On a site saw cart, the water can stands in an open tray under a spine that slopes at 52.5 degrees. The tray's back and two sides exist already as one folded U. Wanted: the piece that closes the bottom and the side away from the spine.

Requirements:
- The U is 276 mm wide inside and 178 mm deep from its back plate's inner face to the edges of its sides. It is 200 mm high along the spine, with 3 mm inside bend radii.
- The can is 268 x 146 mm in plan and weighs 16 kg full. By the slope it puts about 125 N on the bottom and 96 N on the outer side.
- Two upright 3 mm plates, 137 mm apart at their middles, are welded under the bottom and bring the wheels' load.
- Water must find its way to the outer bottom corner, where the U has a drain.
- Always wet; 2,000 a year.

Bottom and outer side meet along one straight line, and that line is also where the water collects. One folded L therefore closes both openings and puts a bend, not a seam, at the wettest place. It is 2 mm S235, laser cut, folded once with a 3 mm inside radius, welded into the U and powder coated.

The L is 275 mm wide, to fit between the U's sides. Its outer wall is 200 mm high, level with them. The full 276 mm would leave no play, and a U folded slightly narrow wouldn't take it. At 275 mm there is 0.5 mm on each side for the weld to bridge. Taken as a strip held only at its two ends, that wall sees 96 N x 275 mm / 8, or 3.3 Nm, on a section of 133 mm³: 25 MPa.

The plates below stand edge-on along the bottom's depth, so the wheels' load enters along a line and not at a point. That joint still needs a load test.

The two corners at the back edge are rounded to 4 mm, so that they clear the 3 mm bends inside the U.

CAD program (OpenSCAD, mm):

```openscad
/*
Tray floor.

X runs up along the spine, from the underside of the bottom. Z points to the spine,
and Z = 0 is the outer face of the U's back plate, 2 mm beyond its inner face.
Y = 0 is the middle of the tray's width.
*/

$fn = 96;

TRAY_W = 280;
TRAY_D = 180;
TRAY_H = 200;
TRAY_T = 2;
TRAY_R = 3;
SIDE_PLAY = 0.5;  // to each side of the U, bridged by the weld

half = TRAY_W / 2 - TRAY_T - SIDE_PLAY;
bend = TRAY_R + TRAY_T;
corner = TRAY_R + 1;
eps = 0.01;

function arc(centre, r, from, to, steps = $fn / 4) = [
    for (i = [0 : steps])
        let (a = from + (to - from) * i / steps)
            centre + r * [cos(a), sin(a)]
];

// X and Z of the bent sheet
module profile() {
    centre = [bend, -TRAY_D + bend];
    polygon(concat(
        [[0, -TRAY_T]],
        arc(centre, bend, 180, 270),
        [[TRAY_H, -TRAY_D], [TRAY_H, -TRAY_D + TRAY_T]],
        arc(centre, TRAY_R, 270, 180),
        [[TRAY_T, -TRAY_T]]
    ));
}

// what rounding takes off the corner at +Y
module corner_cut() {
    translate([-eps, half - corner, -TRAY_T - corner])
        rotate([90, 0, 90])
            linear_extrude(TRAY_T + 2 * eps)
                difference() {
                    square(corner + eps);
                    circle(corner);
                }
}

module tray_floor() {
    difference() {
        rotate([90, 0, 0])
            linear_extrude(2 * half, center = true)
                profile();
        for (side = [0, 1])
            mirror([0, side, 0])
                corner_cut();
    }
}

tray_floor();
```
